The front of a wafer sorter's cabinet must lift away by hand, without hinges. Sizes count from the opening's middle and the frame's front face, heights from the floor.
- Opening: 878 wide, from 140 to 720 high.
- Shut, the door rests on stops 12 behind the frame's face, 12 wide at each side, from 170 to 690 high.
- Two steel hooks inside it, 431 either side, hang on the stops' tops. These slope, so the door comes out forward and 30 degrees upward.
- Four flush latches sit 329 either side at heights 201 and 659. Their cups are 32 x 88, with barbs 1.5 behind the bezel.
- An inductive switch, its face level with the frame's, senses the door 410 to the right at height 700.
- An earth tab goes inside, 230 to the left at height 660.
- Cleanroom, wiped down. 20 a year.

Hooks and earth tab are welded on, the switch needs metal in front of it and the latches grip 1.5 mm. That points to 1.5 mm steel sheet, laser-cut, bent, and powder-coated after welding. The earth tab is masked from the coat, which would insulate it from its lead. A sheet of 876 x 572 weighs about 6 kg, which one person can lift.

All four edges fold back 16. The folds stiffen the sheet, and the side ones rest on the stops: 12 lie inside the opening and 4 stand proud. Those 4 leave 2.5 between the sheet's back and the switch; a flush door would hit it.

Gaps are 1 mm at the sides and below, but 7 above. The door has to travel 12 forward before its folds are out, and on a 30 degree slope it rises 12 x tan 30 = 6.9 on the way. With less room it would jam under the top rail.

The folds stop 3.75 short of each corner, so that neighbouring bends don't collide. The latch cut-outs are 0.2 larger than the cups.

CAD program (CadQuery, mm):

```python
"""Door. The origin is the opening's middle, 430 above the floor, on the door's outer face, 4 in front of the frame's; y points up and z out of the cabinet."""

import cadquery as cq

SHEET = 1.5

DECK_Z, DECK_T = 780, 20  # height above the floor
TUBE_W = 25
TUBE_H = 40
FRAME_X = 464
FRAME_Z = 100
FRAME_TOP = DECK_Z - DECK_T
LONG_RAIL = 2 * (FRAME_X - TUBE_W)
OPENING_H = FRAME_TOP - FRAME_Z - 2 * TUBE_H
DOOR_GAP = 1  # at the sides and below, for weld, folds and coat
DOOR_W = LONG_RAIL - 2 * DOOR_GAP
DOOR_LIFT = 7
DOOR_LOW, DOOR_HIGH = DOOR_GAP - OPENING_H / 2, OPENING_H / 2 - DOOR_LIFT
DOOR_FOLD = 16
LATCH_X, LATCH_RISE = 329, 229
LATCH_CUP = (32, 88, 10)


def folded(workplane, a, b, t):
    """The section of a sheet from a to b with both sides folded down, bent to an inner radius of one thickness."""
    return (
        workplane.moveTo(a, -DOOR_FOLD)
        .lineTo(a, -2 * t)
        .tangentArcPoint((a + 2 * t, 0), relative=False)
        .lineTo(b - 2 * t, 0)
        .tangentArcPoint((b, -2 * t), relative=False)
        .lineTo(b, -DOOR_FOLD)
        .lineTo(b - t, -DOOR_FOLD)
        .lineTo(b - t, -2 * t)
        .tangentArcPoint((b - 2 * t, -t), relative=False)
        .lineTo(a + 2 * t, -t)
        .tangentArcPoint((a + t, -2 * t), relative=False)
        .lineTo(a + t, -DOOR_FOLD)
        .close()
    )


wide, high = (-DOOR_W / 2, DOOR_W / 2), (DOOR_LOW, DOOR_HIGH)
relief = 2.5 * SHEET

side_folds = folded(
    cq.Workplane("XZ", origin=(0, high[1] - relief, 0)), *wide, SHEET
).extrude(high[1] - high[0] - 2 * relief)
end_folds = folded(
    cq.Workplane("YZ", origin=(wide[0] + relief, 0, 0)), *high, SHEET
).extrude(wide[1] - wide[0] - 2 * relief)

latch_holes = (
    cq.Workplane("XY")
    .rarray(2 * LATCH_X, 2 * LATCH_RISE, 2, 2)
    .rect(LATCH_CUP[0] + 0.2, LATCH_CUP[1] + 0.2)
    .extrude(-SHEET)
    .edges("|Z")
    .fillet(2)
)

result = side_folds.union(end_folds).cut(latch_holes)
```
